Lower half of a forearm controller case. Datum: middle of the batteries' length, and of the closed case's width and height; x toward the hand, z away from the arm.
- Cover: 70 × 36 outside, x = -39 to 31, meeting at z = -0.8. Sealed with a bead. On each side a tongue, x = -7.3 to -3.9, reaches down to z = -2.5 over the battery leads.
- Circuit board: 1 mm thick, underside at z = -0.8, with four 2.2 mm tapping screws at x = -31 and 9, y = ±11.5, driven from the arm side into the cover.
- Battery holders: 2 mm hinge pins at y = ±20.5, z = -1.5. The holders' own lugs fill x = -40 to -36 and 26 to 30. Two 0.9 mm leads enter each side near x = -6.
- Wrist-side case: starts 1 mm ahead of x = 31, with a foam gasket between, is 33 wide inside with its floor at z = -4. M2.5 screws come from below at x = 35.7, y = ±12.5. A 6.4 mm wide connector crosses the joint, and so does the end of that case's board: 9 mm wide, underside at z = -0.8, reaching back to x = 29.1. Beyond y = ±9 the board leaves x = 31.3 to 39.5 free.
- Load: 50 N from the strap or the wrist. Sweat.
- 150 a year.

Lugs, prongs and posts point in several directions, and 150 a year does not pay for a mould with slides. Sintered nylon makes them in one piece.

The walls are 1.5 mm. A lip, 0.8 thick, stands 0.9 above the seam, so sweat must pass a step as well as the sealant. Notches at x = -7.5 to -3.7 let the battery leads be laid in from above. Four 6.4 mm posts carry the board and are counterbored for the screw heads. Their 2.4 mm holes get round both lip and bead: they leave 0.1 mm all round the 2.2 mm screws, enough for sweat in the counterbores to creep to the board. So each head is bedded in a ring of the seam's sealant, laid on the counterbore's floor just before the screw is driven. The sealant is a neutral-curing silicone, since a little may reach the board. Whoever opens the case renews the rings with the bead.

Each side has two hinge lugs, 5.4 long, just inside the holders' lugs with 0.3 mm of play. Their eyes are 2.2 for the 2 mm pin. Even if one lug took the whole 50 N of a strap pull, it would see 50 / (2 × 1.2 × 5.4) = 4 MPa round the eye. A pull toward the arm bends its root, which is 5.4 long and 3.2 high, with the pin 2.5 mm out from the wall: 50 × 2.5 × 6 / (5.4 × 3.2²) = 14 MPa. Sintered nylon breaks at about 45, so the lug holds.

Two prongs reach 7.3 mm into the next case and rest on its floor. Each holds a melted-in M2.5 insert, because this joint is opened for service.

The part in CadQuery (millimetres):

```python
"""Controller base."""

import cadquery as cq

LINK_X = -86
LINK_FLOOR = 2
PRONG, PRONG_Y, PRONG_L, PRONG_TOP = (4.7, 12.5), (9.5, 15.5), 8.3, 1.5
BOARD_Z = -0.8
CASE_X, CASE_REAR, CASE_W, CASE_H, CASE_WALL, CASE_R = -117, -39, 36, 12, 1.5, (3, 5.9)
CASE_FRONT = LINK_X - CASE_X
CASE_SCREWS, POST_D, CASE_SCREW_Z, CASE_SCREW_HOLE = [(x, y) for x in (-31, 9) for y in (-11.5, 11.5)], 6.4, -2, 2.4
LIP = (1.1, 1.9)
LIP_H = 0.9
LINK_OPENING = 9.6
LEAD_X = -6
LEAD_NOTCH = ((LEAD_X - 1.5, LEAD_X + 2.3), (-3.6, -2.5))  # x and z of what the cover's tongue leaves open
HINGE_Y = 20.5
HINGE_Z = -1.5
HINGE_R = 2.3
HINGE = (-40, 30)
HOLDER_LUG, CASE_LUG, LUG_PLAY, HINGE_EYE = 4, 5.4, 0.3, 2.2


def slab(x, y, z):
    """A box between two values of x, of y and of z; a single number is a width about the middle."""
    spans = [sorted(s) if isinstance(s, tuple) else (-s / 2, s / 2) for s in (x, y, z)]
    origin = tuple(a for a, _ in spans)
    return cq.Workplane("XY", origin=origin).box(*(b - a for a, b in spans), centered=False)


def case_body(inset):
    """The controller's outside, or the room inside it."""
    return (
        slab((CASE_REAR + inset, CASE_FRONT - inset), CASE_W - 2 * inset, CASE_H - 2 * inset)
        .edges("|X and <Z").fillet(CASE_R[0] - inset)
        .edges("|X and >Z").fillet(CASE_R[1] - inset)
        .faces("<X").edges().fillet(CASE_R[0] - 0.2 - inset)
    )


def case_plan(inset):
    """The controller's outline at its seam, as high as the lip."""
    return (
        slab((CASE_REAR + inset, CASE_FRONT - inset), CASE_W - 2 * inset, (BOARD_Z - LIP_H, BOARD_Z + LIP_H))
        .edges("|Z and <X").fillet(CASE_R[0] - 0.2 - inset)
    )


def case_lugs():
    """From and to of the controller's hinge lugs, which stand inside the holder's."""
    rear, front = HINGE[0] + HOLDER_LUG + LUG_PLAY, HINGE[1] - HOLDER_LUG - LUG_PLAY
    return [(rear, rear + CASE_LUG), (front - CASE_LUG, front)]


outside, room, bottom = case_body(0), case_body(CASE_WALL), -CASE_H / 2

base = (
    outside.cut(room)
    .cut(slab((CASE_REAR - 1, CASE_FRONT + 1), CASE_W + 2, (BOARD_Z, CASE_H)))
    .union(case_plan(LIP[0]).cut(case_plan(LIP[1])))
    .cut(slab((CASE_FRONT - 3, CASE_FRONT), LINK_OPENING, (BOARD_Z - 0.1, 3)))
)

posts = cq.Workplane("XY", origin=(0, 0, bottom + 0.5)).pushPoints(CASE_SCREWS).circle(POST_D / 2).extrude(BOARD_Z - bottom - 0.5)
screws = cq.Workplane("XY", origin=(0, 0, bottom)).pushPoints(CASE_SCREWS)
base = (
    base.union(posts)
    .cut(screws.circle(CASE_SCREW_HOLE / 2).extrude(BOARD_Z - bottom))
    .cut(screws.circle(4.6 / 2).extrude(CASE_SCREW_Z - bottom))  # the screw's head is bedded in sealant here, to keep sweat from the board
)

for side in (-1, 1):
    for x0, x1 in case_lugs():
        base = base.union(slab((x0, x1), (side * (CASE_W / 2 - LIP[1]), side * HINGE_Y), (HINGE_Z - HINGE_R - 0.2, BOARD_Z)))
        base = base.union(cq.Workplane("YZ", origin=(x0, side * HINGE_Y, HINGE_Z)).circle(HINGE_R).extrude(x1 - x0))
    eye = cq.Workplane("YZ", origin=(HINGE[0], side * HINGE_Y, HINGE_Z)).circle(HINGE_EYE / 2).extrude(HINGE[1] - HINGE[0])
    base = base.cut(eye)
    base = base.cut(slab(LEAD_NOTCH[0], (side * (CASE_W / 2 - 3), side * (CASE_W / 2)), (LEAD_NOTCH[1][0], 3)))  # the battery leads are laid in here

    prong_y = (side * PRONG_Y[0], side * PRONG_Y[1])
    prong = (
        slab((CASE_FRONT + 0.2, CASE_FRONT + PRONG_L), prong_y, (bottom + LINK_FLOOR, PRONG_TOP))
        .edges("|Z and >X").fillet(1)
    )
    prong_hole = (
        cq.Workplane("XY", origin=(CASE_FRONT + PRONG[0], side * PRONG[1], bottom))
        .circle(3.5 / 2).extrude(PRONG_TOP - bottom)
    )
    base = (
        base.union(slab((CASE_FRONT - 1, CASE_FRONT + 1), prong_y, (bottom + LINK_FLOOR, BOARD_Z)))
        .union(prong)
        .cut(prong_hole)  # for an M2.5 insert
    )

result = base
```
